Needed, 100 a year: the side plate from which a forearm tray hangs on a tilting pin. Take the forearm's axis below the pin as datum, x forward, y across and away from the plate, z up: the pin is at z 57, bears on a face at y -53 and has a 10 mm spigot, 2.8 mm long, with flats 7 mm apart, while a fixed 4 mm stop pin 12 mm behind it must allow 30 degrees of tilt each way from a rest 4 degrees nose down. The tray's wall slopes at 50 degrees, 42 mm from the axis, with M3 studs at x -32 and -5, y -39, z -19; M3 screws for a lead hook and an elbow stay pass at (x, z) = (-15, 14), (-22, 5) and (-31, 23), and the load is 31 N on the forearm's axis.

The load hangs 51.5 mm to the side of the plate's middle, so the plate bends with 31 x 0.0515 = 1.6 Nm. In 3 mm sheet the weakest place is level with the pin, where the spigot's hole and the stop slot leave about 20 mm of width: roughly 50 MPa, against some 190 that 5052-H32 bears.

One laser-cut blank with a single 40 degree bend does the job. The upper part hangs upright, and a 30 mm flange lies flat on the tray's wall. The spigot's hole has matching flats, so the pin turns with the plate. An arc slot 4.4 mm wide lets the stop pin through and ends the tilt. The remaining holes take the M3 screws and studs, and there is a further 11 mm hole in the plate and a short slot in the flange. The sheet is tumbled and painted black, with the spigot's hole masked: it is only 0.1 mm larger than the spigot, and a powder coat of some 0.06 mm a side would take 0.12 mm and keep the pin out. The hole's edge stays bare, which does 5052 no harm indoors, and a comment in the model marks the mask.

The model, in CadQuery:

```python
"""Hanger."""

import math
import cadquery as cq

CLEAR = {2: 2.4, 3: 3.4, 4: 4.5, 5: 5.5, 6: 6.6}
KNUCKLE_H = 16
TILT_X = 12
TILT_STOP = (4, 12)
TILT_SPIGOT = (10, 7, 2.8)
CRADLE_PITCH = 4
TILT_RANGE = 30
TILT_Z, HANGER_Y, HANGER_T, HANGER_X, HANGER_FLANGE = 57, -53, 3, (-41, 4), 30
HANGER_HOLE, HANGER_HOLE_AT, STAY_AT = 11, (-15, 29), (-31, 23)
CLEAT_SCREWS = [(-15, 14), (-22, 5)]
FOREARM_R = 34
STRAP_T = 1.5
PAD_T = 4
TRAY_T = 2.5
TRAY_SLOPE = 50
BEND_R = 3
PAD_R = FOREARM_R + STRAP_T
TRAY_R = PAD_R + PAD_T + TRAY_T
THUMB_X, THUMB_DOWN, FLANGE_SLOT = (-32, -5), 17, (-22, -15)


def polar(r, angle, about=(0, 0)):
    return about[0] + r * math.cos(math.radians(angle)), about[1] + r * math.sin(math.radians(angle))


WALL_OUT = cq.Vector(0, *polar(1, -90 - TRAY_SLOPE))
CREASE = cq.Vector(0, HANGER_Y + HANGER_T, (TRAY_R - (HANGER_Y + HANGER_T) * WALL_OUT.y) / WALL_OUT.z)  # where the hanger's inner faces meet
HANGER_TOP = TILT_Z + KNUCKLE_H / 2 + 2
SETBACK = BEND_R * math.tan(math.radians(45 - TRAY_SLOPE / 2))  # from the crease to either end of the bend
HANGER_BEND = (CREASE.y + BEND_R, CREASE.z + SETBACK)
x0, x1 = HANGER_X

# The upright wall, drawn in (x, z) on its inner face
corners = [(-19, HANGER_TOP, 8), (10, HANGER_TOP, 9), (10, 52, 9), (x1, 36, 20), (x0, 30, 10)]
wall = (
    cq.Workplane("XZ", origin=(0, CREASE.y, 0))
    .polyline([c[:2] for c in corners[:4]] + [(x1, HANGER_BEND[1]), (x0, HANGER_BEND[1]), corners[4][:2]])
    .close()
    .extrude(HANGER_T)
)
for x, z, r in corners:
    wall = wall.edges(cq.selectors.NearestToPointSelector((x, HANGER_Y + HANGER_T / 2, z))).fillet(r)

wall = (
    wall.pushPoints([HANGER_HOLE_AT]).circle(HANGER_HOLE / 2).cutBlind(HANGER_T)
    .pushPoints([*CLEAT_SCREWS, STAY_AT]).circle(CLEAR[3] / 2).cutBlind(HANGER_T)
)

# The spigot's hole is masked when the sheet is painted: a coat would keep the pin out
r, f = (TILT_SPIGOT[0] + 0.1) / 2, (TILT_SPIGOT[1] + 0.1) / 2
c = math.sqrt(r**2 - f**2)
wall = (
    wall.moveTo(-c, TILT_Z - f)
    .lineTo(c, TILT_Z - f)
    .threePointArc((r, TILT_Z), (c, TILT_Z + f))
    .lineTo(-c, TILT_Z + f)
    .threePointArc((-r, TILT_Z), (-c, TILT_Z - f))
    .close()
    .cutBlind(HANGER_T)
)

# The tilt stop's arc slot
tilt = (0, TILT_Z)
w = (TILT_STOP[0] + 0.4) / 2
a0, a1, a2 = [180 + CRADLE_PITCH + k * (TILT_RANGE - 1) for k in (-1, 0, 1)]
wall = (
    wall.moveTo(*polar(TILT_X + w, a0, tilt))
    .threePointArc(polar(TILT_X + w, a1, tilt), polar(TILT_X + w, a2, tilt))
    .threePointArc(polar(w, a2 + 90, polar(TILT_X, a2, tilt)), polar(TILT_X - w, a2, tilt))
    .threePointArc(polar(TILT_X - w, a1, tilt), polar(TILT_X - w, a0, tilt))
    .threePointArc(polar(w, a0 - 90, polar(TILT_X, a0, tilt)), polar(TILT_X + w, a0, tilt))
    .close()
    .cutBlind(HANGER_T)
)

bend = (
    cq.Workplane("XY", origin=(0, 0, HANGER_BEND[1]))
    .polyline([(x0, HANGER_Y), (x1, HANGER_Y), (x1, CREASE.y), (x0, CREASE.y)])
    .close()
    .revolve(90 - TRAY_SLOPE, (0, HANGER_BEND[0], 0), (1, HANGER_BEND[0], 0))
)

# The sloping flange, drawn on its inner face with y up the slope from the crease
flange = (
    cq.Workplane(cq.Plane(origin=CREASE, xDir=(1, 0, 0), normal=WALL_OUT))
    .polyline([(x0, -HANGER_FLANGE), (x1, -HANGER_FLANGE), (x1, -SETBACK), (x0, -SETBACK)])
    .close()
    .extrude(HANGER_T)
    .edges(cq.selectors.ParallelDirSelector(WALL_OUT))
    .edges("<Z")
    .fillet(6)
    .pushPoints([(x, -THUMB_DOWN) for x in THUMB_X])
    .circle(CLEAR[3] / 2)
    .cutBlind(HANGER_T)
    .pushPoints([(sum(FLANGE_SLOT) / 2, -THUMB_DOWN)])
    .slot2D(FLANGE_SLOT[1] - FLANGE_SLOT[0] + 5, 5)
    .cutBlind(HANGER_T)
)

result = wall.union(bend).union(flange)
```
